Spilled dye from a children's drinks-style dispenser has to collect under the cup and be carried to a sink.

The space is at the front of the case. Measure from the floor and the case's front face.
- Side walls are 124 mm apart.
- The machine's base stands 78 mm back and acts as the stop.
- The guard door comes down to 25.5 mm above the floor. Little gap should remain below it.
- A loose grate, 118.4 x 73.4 x 3 mm with 3.5 mm corner radii, lies flush in the top and carries the cup. A full cup weighs about 3 N.
- At least 100 mL must fit below the grate.
- It slides out forwards without tools and is washed daily.

We need 100 a year.

A moulded tray would be cheap apiece, but 100 a year does not carry the tool. This one is milled from a block of HDPE, which stands water and daily washing.

It measures 123 x 78 x 25 mm. That gives 0.5 mm of play at each side and the same gap under the door.

The grate lies in a rebate 3 mm deep with 0.3 mm of play all round. The wall is 4.5 mm thick: a 2 mm rim and a 2.5 mm ledge for the grate's edge. The floor is 3 mm.

The pocket below the grate is 114 x 69 x 19 mm, or 149 mL. Its corners have 5.5 mm radii and the rebate's 3.5 mm, so ordinary end mills cut both from above in one clamping.

There is no pull on the front. The tray is dragged out by a hand on the grate.

CAD program (FreeCAD, mm):

```python
"""Tray. Its origin is at the middle of the underside, on the floor and 39 mm behind the case's front face; the front is toward -Y."""

import FreeCAD as App
import Part
from FreeCAD import Vector

SHEET = 3  # thickness of the grate, and so the rebate's depth
BASE_Y = 78
TRAY_W, TRAY_D, TRAY_H = 123, BASE_Y, 25
TRAY_WALL, TRAY_FLOOR, TRAY_RIM = 4.5, 3, 2
TRAY_POCKET_R, TRAY_REBATE_R = 5.5, 3.5  # round inside corners


def centred_box(width, depth, height, z):
    return Part.makeBox(width, depth, height, Vector(-width / 2, -depth / 2, z))


def round_corners(box, radius):
    upright = [e for e in box.Edges if abs(e.tangentAt(e.FirstParameter).z) > 0.99]
    return box.makeFillet(radius, upright)


pocket = round_corners(
    centred_box(
        TRAY_W - 2 * TRAY_WALL,
        TRAY_D - 2 * TRAY_WALL,
        TRAY_H - TRAY_FLOOR,
        TRAY_FLOOR,
    ),
    TRAY_POCKET_R,
)
rebate = round_corners(
    centred_box(
        TRAY_W - 2 * TRAY_RIM,
        TRAY_D - 2 * TRAY_RIM,
        SHEET,
        TRAY_H - SHEET,
    ),
    TRAY_REBATE_R,
)

result = centred_box(TRAY_W, TRAY_D, TRAY_H, 0).cut(pocket).cut(rebate)
Part.show(result)
```
